A box is needed that closes the underside of an outdoor lamp and holds its electronics. Datum: middle of its rim, which meets a flat face; x across, y rearward, depth downward; mm.

- Battery pack 68 x 37 x 18.6 with rounded sides, centred at x -22, between two 1.5 foam pads.
- Circuit board 40 x 37 at x 37, on ST2.2 screws at ±16.5, ±15 from its middle.
- Under the board, a rubber keypad 28 x 15 x 3 with two 8 mm keys at ±6.5 that stand 3.5 out of its underside; its 3 mm height is to be squeezed by 0.7. Keys must not be pressed when the lamp is laid down.
- An 8 mm breather patch.
- A rubber sealing ring, 1.7 wide and 1.5 high, 124.6 x 46.6 along its middle.
- M2 screws at (±50, ±27.8), (8, -27.8), (0, 27.8).

The lamp's folded head ends at y -33.4. Owners open the box to change the battery. Sun, rain jets; 100,000 a year.

The pack and its pads set the depth: 18.6 mm plus 1.1 mm for each squeezed pad, plus a 2 mm floor, makes 22.8 mm. The box is moulded in ASA, which stands the sun, in a plain two-plate mould with 2° of draft.

The rim widens into a 2.6 mm flange with a groove 2.6 mm wide and 1.1 mm deep. The ring loses 0.4 of its 1.5 mm, and the flange then meets the lamp hard. Pairs of nibs 1.5 mm apart grip the 1.7 mm ring, so it stays in when the box is turned over. Six ears take the screws; the offset one lets the cover fit one way only. They end at y -31.5, clear of the head.

Cradle ribs hold the pack with 0.3 mm of play. The keypad sits on a raised floor, recessed from outside, so the key tops stay 2 mm below the outer face. Four posts stop the board 2.3 mm above that floor. The breather hole lies beside the keys, clear of the pack.

The model, in FreeCAD:

```python
"""Battery cover."""

import math

import FreeCAD as App
import Part
from FreeCAD import Vector

WALL, DRAFT = 2, 1
BOSS_D = 4.4
PILOT_D = 1.75
CLEAR_D = 2.5
FLOOR_RIB_X = 50
COVER_W = 124
COVER_D = 46
COVER_H = 22.8
COVER_R = 7
COVER_TAPER = 2
COVER_FLOOR = WALL - COVER_H
FLANGE_T = 2.6
GROOVE_W = 2.6
GROOVE_H = 1.1
GROOVE_OUT, NIB_R, NIB_GAP, NIB_PITCH = 0.3, 0.8, 1.5, 32
COVER_KEY = 8  # one screw stands aside, so that the cover fits one way only
COVER_SCREWS = [(x, s * 27.8) for s, middle in ((-1, COVER_KEY), (1, 0)) for x in (-FLOOR_RIB_X, middle, FLOOR_RIB_X)]
PACK_L, PACK_W, PACK_T, PACK_X = 68, 37, 18.6, -22  # two 18650 cells in a sleeve
FOAM_GAP = 1.1
PACK_PLAY = 0.3
PACK_Z = -FOAM_GAP - PACK_T / 2
CONTROL_X = 37
CONTROL_SCREWS = [(sx * 16.5, sy * 15) for sx in (-1, 1) for sy in (-1, 1)]
KEYPAD_W, KEYPAD_D, KEYPAD_H, KEY_D, KEY_X, KEY_WELL, KEY_SQUEEZE = 28, 15, 3, 8, 6.5, 3.5, 0.7
KEYPAD_Z = COVER_FLOOR + KEY_WELL
CONTROL_Z = KEYPAD_Z + KEYPAD_H - KEY_SQUEEZE
VENT = (CONTROL_X, -14.5)

UP, DOWN = Vector(0, 0, 1), Vector(0, 0, -1)


def rounded(width, depth, radius, inset=0, z=0):
    """The outline of a rectangle with round corners."""
    x, y = width / 2 - radius, depth / 2 - radius
    arcs = [
        Part.makeCircle(radius - inset, Vector(sx * x, sy * y, z), UP, angle, angle + 90)
        for sx, sy, angle in ((1, 1, 0), (-1, 1, 90), (-1, -1, 180), (1, -1, 270))
    ]
    edges = []
    for arc, following in zip(arcs, arcs[1:] + arcs[:1]):
        start = arc.valueAt(arc.LastParameter)
        end = following.valueAt(following.FirstParameter)
        edges += [arc, Part.makeLine(start, end)]
    return Part.Wire(edges)


def slot(length, diameter):
    """A face with round ends, long in Y."""
    r, y = diameter / 2, (length - diameter) / 2
    return Part.Face(Part.Wire([
        Part.makeCircle(r, Vector(0, y, 0), UP, 0, 180),
        Part.makeLine(Vector(-r, y, 0), Vector(-r, -y, 0)),
        Part.makeCircle(r, Vector(0, -y, 0), UP, 180, 360),
        Part.makeLine(Vector(r, -y, 0), Vector(r, y, 0)),
    ]))


def drafted(width, depth, radius, start, end, taper, inset=0, x=0):
    """The rounded outline drawn from one height to another, narrowing as it goes."""
    narrowing = abs(end - start) * math.tan(math.radians(taper))
    first = rounded(width, depth, radius, inset, start)
    last = rounded(width, depth, radius, inset + narrowing, end)
    return Part.makeLoft([first, last], True, True).translated(Vector(x, 0, 0))


def fillet_bottom(shape, radius):
    bottom = shape.BoundBox.ZMin
    return shape.makeFillet(radius, [e for e in shape.Edges if e.BoundBox.ZMax < bottom + 0.01])


def bosses(places, diameter, start, end):
    """Posts or cored holes that narrow by half a degree toward their end."""
    height = abs(end - start)
    end_r = diameter / 2 - height * math.tan(math.radians(DRAFT / 2))
    direction = UP if end > start else DOWN
    return [Part.makeCone(diameter / 2, end_r, height, Vector(x, y, start), direction) for x, y in places]


def cover_ring(width):
    """A band along the middle of the battery cover's groove."""
    outer = Part.Face(rounded(COVER_W, COVER_D, COVER_R, -GROOVE_OUT - width / 2))
    inner = Part.Face(rounded(COVER_W, COVER_D, COVER_R, -GROOVE_OUT + width / 2))
    depth = Vector(0, 0, -GROOVE_H)
    return outer.extrude(depth).cut(inner.extrude(depth))


def make_battery_pack(play=0):
    end = slot(PACK_W + 2 * play, PACK_T + 2 * play).rotated(Vector(0, 0, 0), Vector(0, 1, 0), 90)
    return end.translated(Vector(PACK_X - PACK_L / 2, 0, PACK_Z)).extrude(Vector(PACK_L, 0, 0))


def cradle_rib(x, y, width, depth, height):
    """A rib on the floor that narrows by half a degree toward its top."""
    outlines = []
    for z, inset in ((0, 0), (height, height * math.tan(math.radians(DRAFT / 2)))):
        dx, dy = width / 2 - inset, depth / 2 - inset
        corners = [(-dx, -dy), (dx, -dy), (dx, dy), (-dx, dy), (-dx, -dy)]
        outlines.append(Part.makePolygon([Vector(x + cx, y + cy, COVER_FLOOR + z) for cx, cy in corners]))
    return Part.makeLoft(outlines, True, True)


board_screws = [(x + CONTROL_X, y) for x, y in CONTROL_SCREWS]

cover = fillet_bottom(drafted(COVER_W, COVER_D, COVER_R, 0, -COVER_H, COVER_TAPER), 3)
flange = Part.Face(rounded(COVER_W, COVER_D, COVER_R, -GROOVE_W)).extrude(Vector(0, 0, -FLANGE_T))
lugs = [slot(7.4, 7).translated(Vector(x, y, 0)).extrude(Vector(0, 0, -FLANGE_T)) for x, y in COVER_SCREWS]
screw_holes = [Part.makeCylinder(CLEAR_D / 2, FLANGE_T, Vector(x, y, -FLANGE_T)) for x, y in COVER_SCREWS]
flange = flange.multiFuse(lugs).cut(screw_holes)
cavity = fillet_bottom(drafted(COVER_W, COVER_D, COVER_R, 0, COVER_FLOOR, COVER_TAPER, WALL), 1)
cover = cover.fuse(flange).cut(cavity).removeSplitter()

# the groove, with pairs of nibs that hold the gasket in it
nib_places = [
    (i * NIB_PITCH, side * (COVER_D / 2 + GROOVE_OUT) + s * (NIB_GAP / 2 + NIB_R))
    for i in (-1.5, -0.5, 0.5, 1.5)
    for side in (-1, 1)
    for s in (-1, 1)
]
nibs = [Part.makeCylinder(NIB_R, GROOVE_H, Vector(x, y, -GROOVE_H)) for x, y in nib_places]
cover = cover.cut(cover_ring(GROOVE_W).cut(nibs))

# cradle
rib_l, rib_gap = COVER_D - 3, PACK_T + 1  # room for the foam pad
rib_h = PACK_Z - 1 - COVER_FLOOR
ribs = [
    cradle_rib(PACK_X + sx * PACK_L / 4, sy * (rib_l + rib_gap) / 4, 1.4, (rib_l - rib_gap) / 2, rib_h)
    for sx in (-1, 1)
    for sy in (-1, 1)
]
ribs += [cradle_rib(PACK_X + sx * (PACK_L + 2) / 2, 0, 1.4, PACK_T, rib_h) for sx in (-1, 1)]
pack = make_battery_pack(PACK_PLAY)
cover = cover.multiFuse([rib.cut(pack) for rib in ribs])

keypad_well = drafted(KEYPAD_W + 2, KEYPAD_D + 2, 5, KEYPAD_Z, COVER_FLOOR, -10, x=CONTROL_X)
keypad_recess = drafted(KEYPAD_W - 2, KEYPAD_D - 2, 3, KEYPAD_Z - WALL, -COVER_H, -10, x=CONTROL_X)
keys = [
    Part.makeCylinder(KEY_D / 2 + 0.3, WALL, Vector(CONTROL_X + x, 0, KEYPAD_Z - WALL))
    for x in (-KEY_X, KEY_X)
]
cover = cover.fuse(keypad_well).cut(keypad_recess).cut(keys)

cover = cover.multiFuse(bosses(board_screws, BOSS_D + 0.4, COVER_FLOOR, CONTROL_Z))
cover = cover.cut(bosses(board_screws, PILOT_D, CONTROL_Z, COVER_FLOOR))
cover = cover.cut(Part.makeCylinder(1.25, WALL, Vector(*VENT, COVER_FLOOR - WALL)))

result = cover.removeSplitter()
Part.show(result)
```
